Students lift a 2.5 kg robot by its camera deck, and this part is one of the four supports between hull and deck; they stand in two rows 14 mm apart, this part in the rear one, and the deck reaches 70 mm behind that row. A lift of 25 N at the deck's rear edge therefore pulls 25 × 84 / 14 = 150 N on the rear row, and one post alone may have to take it all. With z = 0 on the hull's top, it stands at z = 33.2 on a stack that ends in a 5 mm hexagonal standoff and a round shim of the same width, from which 4.4 mm of M2.5 stud rises, and it carries the deck's underside at z = 75, where an M2.5 × 6 screw comes down through 2 mm of sheet. It comes off and goes back on with hand tools whenever a larger computer is fitted beneath, so its threads must last; the yearly need is 4,000.

The length is what the neighbours leave: 75 − 33.2 = 41.8 mm. Everything else follows from being screwed on and off by hand.

Hexagon bar gives a spanner its grip without any milling, and 5 mm across flats matches the standoff below. Brass cuts a clean thread and does not gall on a steel screw, as aluminium may after many refits. The bar is sawn, then faced, drilled and tapped at both ends.

Each M2.5 thread is 7 mm deep in a hole drilled to 9 mm, so neither the 4.4 mm stud nor the 4 mm of screw can bottom before it clamps. Beside the thread 1.25 mm of wall is left at the flats. The full 150 N on that section, 16.7 mm², is 9 MPa, and on the M2.5 stud's 3.4 mm² it is 44 MPa; brass bar yields above 120 MPa.

The part in build123d (millimetres):

```python
"""Rear post. z = 0 on its lower end, which stands 33.2 above the hull's top."""

from functools import cache
from build123d import *

THREAD_PITCH = {2: 0.4, 2.5: 0.45, 3: 0.5, 4: 0.7}
HEX_AF = 5
BOARD_THICK = 1.6
BOARD_LIFT = 10
BOARD_SCREW = 2.5
COMPUTER_LIFT = 20
POST_LENGTH = 75
POST_THREAD = 7
POST_DRILL = 9
REAR_POST_LENGTH = POST_LENGTH - BOARD_LIFT - COMPUTER_LIFT - 2 * BOARD_THICK
DOWN = (Align.CENTER, Align.CENTER, Align.MAX)


def post(length, d):
    with BuildPart() as bar:
        with BuildSketch():
            RegularPolygon(HEX_AF / 2, 6, major_radius=False)
        extrude(amount=length)
        with Locations(Plane.XY.offset(length), Plane(origin=(0, 0, 0), z_dir=(0, 0, -1))):
            Cylinder(d / 2, POST_THREAD, align=DOWN, mode=Mode.SUBTRACT)
            Cylinder((d - THREAD_PITCH[d]) / 2, POST_DRILL, align=DOWN, mode=Mode.SUBTRACT)
    return bar.part


@cache
def make_rear_post():
    return post(REAR_POST_LENGTH, BOARD_SCREW)


result = make_rear_post()
```
